This frame carries an outdoor tennis ball machine, 3,000 a year. From the turret axis at its underside (mm; y rearward, z up) it meets a 70 turret seat, flanged beneath, with six M5 screws at radius 42 from 30° on, flush on top; three 5 dowels at radius 44 from 0° on; a 16 pinion hub through it at x −72, swinging ±16°; M8 feet at (±117, −40); M5 tray screws at (±110, 53) and (±80, 315); a 12 axle at y 309, z 42; M3 battery screws at (±110, 233 and 257); M4 cable-clip screws at (102, 208) and (−104.75, 208); and, on an upright face at y 341, M5 handle screws at (±35, z 60.5), 4.2 board posts at (±60, z 74 and 172), M3 hood screws at (±60, z 197) and resistor screws at (−42, 22, 38 and 102, z 30). Shots push back with 400 N at z 171; the handle lifts 785 N.

One sheet of 5 mm S235, laser-cut and folded, gives the floor, two axle lugs and the rear wall without welding, and 3,000 a year don't pay for press tools.

The turret's push makes 400 × 0.171 = 68 N m. Level with the turret axis, the seat's bore, the pinion's slot and a dowel leave 162 of the floor's 256 mm. If all the moment passed there, the stress would be 68,000 / (162 × 5² / 6) = 101 MPa, under half the yield; the edges of screw holes see more.

The moment falls off toward the axle, so a window that widens from 50 to 152 mm takes about a kilogram out of the floor. The pinion's slot is 19 mm wide and leaves the hub 1.5 mm on each side. The seat's screws are countersunk to lie flush. Above its shoulder the rear wall is only two posts, 28 mm wide, in line with the board's holes.

CAD program (CadQuery, mm):

```python
"""Chassis. Its underside lies at z = 0 and the turret axis at y = -193; the heights among the constants count from the ground, 56 below the underside."""

import math
import cadquery as cq

WALL = 3
TRAY_Z = 53
AXLE_Y, AXLE_Z, AXLE_D = 116, 98, 12
FOOT_X = 117
FOOT_Y = -233
BRACKET_Z = (116.5, 431.5)
BRACKET_SCREW_X = 35
CHASSIS_T, STANDOFF_D = 5, 4.2
CHASSIS_Z = TRAY_Z + WALL
CHASSIS_TOP = CHASSIS_Z + CHASSIS_T
CHASSIS_HALF, CHASSIS_REAR, CHASSIS_WALL_TOP = 123, 143, 262
CHASSIS_NOSE = [(75, -288, 30), (128, -250, 15), (128, -10, 0)]  # right half: x, y, corner radius
CHASSIS_WINDOW = [(25, -105, 22), (76, 0, 40), (76, 108, 20)]
WALL_SHOULDER, WALL_POST_X = (106, 142), (46, 74)  # above its shoulder the rear wall is two posts
TRAY_SCREWS = [(s * x, y) for x, y in ((110, -140), (80, 122)) for s in (-1, 1)]
BATTERY_Y = 52
STRAP_SCREWS = [(s * 110, BATTERY_Y + k * 12) for s in (-1, 1) for k in (-1, 1)]
BOARD_Z = 179
BOARD_HOLES = [(x, y) for x in (-60, 60) for y in (-49, 49)]
RESISTOR_HOLE_X = 32
RESISTORS = [(70, 86), (-10, 86)]
RESISTOR_SCREWS = [(x + s * RESISTOR_HOLE_X, z) for x, z in RESISTORS for s in (-1, 1)]
HOOD_SCREWS = [(-60, 253), (60, 253)]
FLOOR_CLIP_BORE = 12
LEAD_CLIP_BORE = 6.5
CLIP_FOOT = 6
FLOOR_CLIP = (114, 15)
FLOOR_CLIP_SCREWS = [(s * (FLOOR_CLIP[0] - bore / 2 - CLIP_FOOT), FLOOR_CLIP[1]) for s, bore in ((1, FLOOR_CLIP_BORE), (-1, LEAD_CLIP_BORE))]
PIVOT_Y = -193
PAN = 15
PAN_OVERRUN = 1
MODULE = 1.5
PAN_PINION_TEETH = 22
PAN_TEETH = 74
PAN_CENTRES = MODULE * (PAN_PINION_TEETH + PAN_TEETH) / 2
PAN_PINION_HUB_D = 16
BUFFER = (5, 11, 4.5)
BUFFER_R = 44
BUFFER_ANGLES = (0, 120, 240)
SEAT_D = 70
SEAT_SCREW_R = 42
PIN_PRESS = 0.02  # holes for pressed pins are reamed this much under size
CLEAR = {3: 3.4, 4: 4.5, 5: 5.5, 6: 6.6, 8: 9}  # holes that screws pass
SUNK = {4: 9, 5: 11.2, 6: 13.5}  # countersinks for ISO 10642


def polar(radius, degrees):
    return radius * math.cos(math.radians(degrees)), radius * math.sin(math.radians(degrees))


def hexagon(radius):
    """Six places on a pitch circle."""
    return [polar(radius, 30 + 60 * k) for k in range(6)]


def arc_slot(radius, middle, half, width):
    start, end = middle - half, middle + half
    inner, outer = radius - width / 2, radius + width / 2
    return (
        cq.Workplane("XY", origin=(0, PIVOT_Y, 0))
        .moveTo(*polar(inner, start))
        .threePointArc(polar(inner, middle), polar(inner, end))
        .tangentArcPoint(polar(outer, end), relative=False)
        .threePointArc(polar(outer, middle), polar(outer, start))
        .tangentArcPoint(polar(inner, start), relative=False)
        .close()
        .extrude(CHASSIS_T)
    )


def rounded(corners):
    """A face from its corners (x, y, radius)."""
    points = [c[:2] for c in corners]
    face = cq.Sketch().polygon(points + points[:1])
    for x, y, radius in corners:
        if radius:
            face = face.vertices(cq.selectors.NearestToPointSelector((x, y, 0))).fillet(radius).reset()
    return face


def symmetric(half):
    """A face from the corners of its right half."""
    return rounded(half + [(-x, y, r) for x, y, r in half[::-1]])


def pierced(face, holes):
    """The face with round holes: (places, diameter)."""
    for places, d in holes:
        face = face.push(places).circle(d / 2, mode="s").reset()
    return face


def on_pan_axis(places):
    return [(x, y + PIVOT_Y) for x, y in places]


FEET = [(s * FOOT_X, FOOT_Y) for s in (-1, 1)]
BUFFERS = [polar(BUFFER_R, angle) for angle in BUFFER_ANGLES]
CHASSIS_HOLES = [(TRAY_SCREWS, 5), (STRAP_SCREWS, 3), (FLOOR_CLIP_SCREWS, 4), (FEET, CLEAR[8]), (on_pan_axis([(0, 0)]), SEAT_D + 0.3), (on_pan_axis(BUFFERS), BUFFER[0] - PIN_PRESS)]
WALL_FOOT = CHASSIS_TOP + CHASSIS_T  # where the chassis's upright flanges begin
WALL_HOLES = [(HOOD_SCREWS + RESISTOR_SCREWS, 3), ([(s * BRACKET_SCREW_X, BRACKET_Z[0]) for s in (-1, 1)], 5), ([(x, BOARD_Z + z) for x, z in BOARD_HOLES], STANDOFF_D)]

side_y, rear_y, rear_half = (30, 132), CHASSIS_REAR - CHASSIS_T, 112
width, middle = side_y[1] - side_y[0], sum(side_y) / 2
hinge = 2 * CHASSIS_T

# Floor
half = [*CHASSIS_NOSE, (CHASSIS_HALF - 5, side_y[0], 3.5), (CHASSIS_HALF, side_y[0], 0), (CHASSIS_HALF, side_y[1], 0), (rear_half, side_y[1], 3), (rear_half, rear_y, 0)]
floor = (
    cq.Workplane("XY")
    .placeSketch(pierced(symmetric(half), CHASSIS_HOLES))
    .extrude(CHASSIS_T)
    .cut(cq.Workplane("XY").placeSketch(symmetric(CHASSIS_WINDOW)).extrude(CHASSIS_T))
    .cut(arc_slot(PAN_CENTRES, 180, PAN + 2 * PAN_OVERRUN, PAN_PINION_HUB_D + 3))
)

# Side flanges with the axle holes
side_bend = (
    cq.Workplane("YZ", origin=(CHASSIS_HALF, 0, 0))
    .center(middle, CHASSIS_T / 2)
    .rect(width, CHASSIS_T)
    .revolve(90, (width / 2, hinge - CHASSIS_T / 2), (-width / 2, hinge - CHASSIS_T / 2))
)
lug = rounded([
    (side_y[1], WALL_FOOT, 0),
    (side_y[0], WALL_FOOT, 0),
    (side_y[0], WALL_FOOT + 18, 8),
    (AXLE_Y - 22, WALL_FOOT + 50, 12),
    (side_y[1], WALL_FOOT + 50, 12),
])
side = (
    cq.Workplane("YZ", origin=(CHASSIS_HALF + CHASSIS_T, 0, -CHASSIS_Z))
    .placeSketch(pierced(lug, [([(AXLE_Y, AXLE_Z)], AXLE_D + 0.3)]))
    .extrude(CHASSIS_T)
    .union(side_bend)
)

# Rear wall
rear_bend = (
    cq.Workplane("XZ", origin=(0, rear_y, 0))
    .center(0, CHASSIS_T / 2)
    .rect(2 * rear_half, CHASSIS_T)
    .revolve(90, (-rear_half, hinge - CHASSIS_T / 2), (rear_half, hinge - CHASSIS_T / 2))
)
(low, high), (inner, outer) = WALL_SHOULDER, WALL_POST_X
wall = symmetric([(rear_half, WALL_FOOT, 0), (rear_half, low, 10), (outer, high, 20), (outer, CHASSIS_WALL_TOP, 8), (inner, CHASSIS_WALL_TOP, 8), (inner, high, 15)])
rear = (
    cq.Workplane("XZ", origin=(0, CHASSIS_REAR + CHASSIS_T, -CHASSIS_Z))
    .placeSketch(pierced(wall, WALL_HOLES))
    .extrude(CHASSIS_T)
    .union(rear_bend)
)

# Countersunk holes for the seat's screws
result = (
    floor.union(side)
    .union(side.mirror("YZ"))
    .union(rear)
    .copyWorkplane(cq.Workplane("XY", origin=(0, PIVOT_Y, CHASSIS_T)))
    .pushPoints(hexagon(SEAT_SCREW_R))
    .cskHole(CLEAR[5], SUNK[5], 90)
)
```
